Design a left-handed propeller for a vertical thruster; its partner across the vehicle is right-handed, so their torques cancel. It must push both up and down: 1.4 N m at 1800 rpm for about 73 N, with peaks of 2.8 N m.

It goes on a hub of 42 mm diameter and 54 mm length. Measure from the hub's free end face. Two M3 threads lie opposite each other, 8 mm back. In the middle, a bearing of 19 mm outside diameter sits 3 mm below the face and must be kept from coming out. A screw with a 13 mm washer stands 1 mm proud of the face. Fixed arms cross the duct from 46 mm back. The duct's bore is 116 mm, and extends 11 mm beyond the face.

Fresh water with silt, down to 400 m. Two are needed a year.

Thrust both ways calls for blades that work equally well in reverse, so their sections are plain ellipses. Four wide-tipped blades of 110 mm pitch fill the duct, with 1.5 mm free at the tips.

At two a year a mould can't pay, and the twisted blades would be slow to mill. Sintered PA12 gives them in one piece with the hub cup, and doesn't corrode. Near the root a blade is about 30 × 5.9 mm. Thrust and torque bend it to some 3 MPa, and about 6 MPa at the peak, far below what PA12 bears.

The cup is 48 mm across and slides over the hub with 0.3 mm of play. It ends 3 mm short of the fixed arms. Two countersunk M3 screws carry the torque, at 67 N each in the peak. Inside, a lip reaches toward the bearing but stops 0.35 mm short, so the cup always seats on the hub's face. A 16 mm pocket clears the screw and washer.

The model, in FreeCAD:

```python
"""Port heave propeller. z runs along its axis toward the nose, and the hub's free end face lies at z = 60."""

import math
import FreeCAD as App
import Part
from FreeCAD import Vector

HEAVE_BORE = 116
TIP_GAP, BLADES, PROP_PITCH = 1.5, 4, 110
HUB_D = 42
HUB_Z = (6, 60)
HUB_SCREW_Z = 52
STUB_END_Z = 57
PROP_HUB_D, PROP_Z, BLADE_Z = 48, (17, 82), 34
HUB_END_PLAY = 0.35  # between the bearings and the propeller's lip, so that the propeller always seats on the hub
CLEARANCE = {3: 3.4, 4: 4.5, 5: 5.5, 6: 6.6, 8: 9, 12: 13}
ORIGIN, Z_AXIS = Vector(0, 0, 0), Vector(0, 0, 1)


def polar(radius, angle):
    return radius * math.cos(math.radians(angle)), radius * math.sin(math.radians(angle))


def spaced(count, start=0):
    return [start + 360 / count * k for k in range(count)]


def radial(radius, z, angles):
    """Seats on a cylinder that face outward."""
    return [
        App.Placement(Vector(*polar(radius, angle), z), App.Rotation(Z_AXIS, Vector(*polar(1, angle), 0)))
        for angle in angles
    ]


def section(*corners):
    """Half the section of a round piece, from (diameter, z) corners."""
    points = [Vector(d / 2, 0, z) for d, z in corners]
    return Part.Face(Part.makePolygon(points + points[:1]))


def turned(*corners):
    return section(*corners).revolve(ORIGIN, Z_AXIS, 360)


def countersink(d, depth):
    """A clearance hole for an ISO 10642 screw, whose head then lies flush."""
    rim, hole = 2.24 * d, CLEARANCE[d]
    return turned((0, 1), (rim + 2, 1), (hole, (hole - rim) / 2), (hole, -depth), (0, -depth))


def propeller_hub(foot, nose, edge=1, rounding=21):
    """The solid cup, chamfered at its foot and rounded at its nose."""
    r = PROP_HUB_D / 2
    sides = Part.makePolygon([
        Vector(r - rounding, 0, nose),
        Vector(0, 0, nose),
        Vector(0, 0, foot),
        Vector(r - edge, 0, foot),
        Vector(r, 0, foot + edge),
        Vector(r, 0, nose - rounding),
    ])
    x, z = polar(rounding, 45)
    arc = Part.Arc(
        Vector(r, 0, nose - rounding),
        Vector(r - rounding + x, 0, nose - rounding + z),
        Vector(r - rounding, 0, nose),
    ).toShape()
    return Part.Face(Part.Wire(sides.Edges + [arc])).revolve(ORIGIN, Z_AXIS, 360)


def propeller(bore, hand):
    """Four wide-tipped blades for a duct of that bore, on a cup that caps the hub and holds its bearings in."""
    tip, lip, (foot, nose) = bore / 2 - TIP_GAP, STUB_END_Z + HUB_END_PLAY, PROP_Z
    profiles = []
    for radius, chord, thickness in ((19, 27, 6.5), (0.62 * tip, 0.66 * tip, 4.5), (tip + 1, 0.82 * tip, 2.6)):
        pitch_angle = math.degrees(math.atan(PROP_PITCH / (2 * math.pi * radius)))
        center = Vector(radius, 0, BLADE_Z)
        along = Vector(0, *polar(chord / 2, hand * pitch_angle))
        across = Vector(0, *polar(thickness / 2, hand * pitch_angle + 90))
        ellipse = Part.Ellipse(center + along, center + across, center)
        profiles.append(Part.Wire([ellipse.toShape()]))
    blade = Part.makeLoft(profiles, True, False, False, 8)
    # the cylinder's seam is turned away from the blade, so that the tip stays one face
    blade = blade.common(Part.makeCylinder(tip, nose).rotated(ORIGIN, Z_AXIS, 180))

    part = propeller_hub(foot, nose)
    part = part.multiFuse([blade.rotated(ORIGIN, Z_AXIS, angle) for angle in spaced(BLADES)])
    part = part.cut(turned(
        (0, foot), (HUB_D + 0.3, foot), (HUB_D + 0.3, HUB_Z[1]), (18.6, HUB_Z[1]),
        (18.6, lip), (16, lip), (16, nose - 16), (0, nose - 16),
    ))
    for seat in radial(PROP_HUB_D / 2, HUB_SCREW_Z, spaced(2, 45)):
        part = part.cut(countersink(3, 5).transformed(seat.toMatrix()))
    return part.removeSplitter()


def make_port_heave_propeller():
    return propeller(HEAVE_BORE, -1)


result = make_port_heave_propeller()
Part.show(result)
```
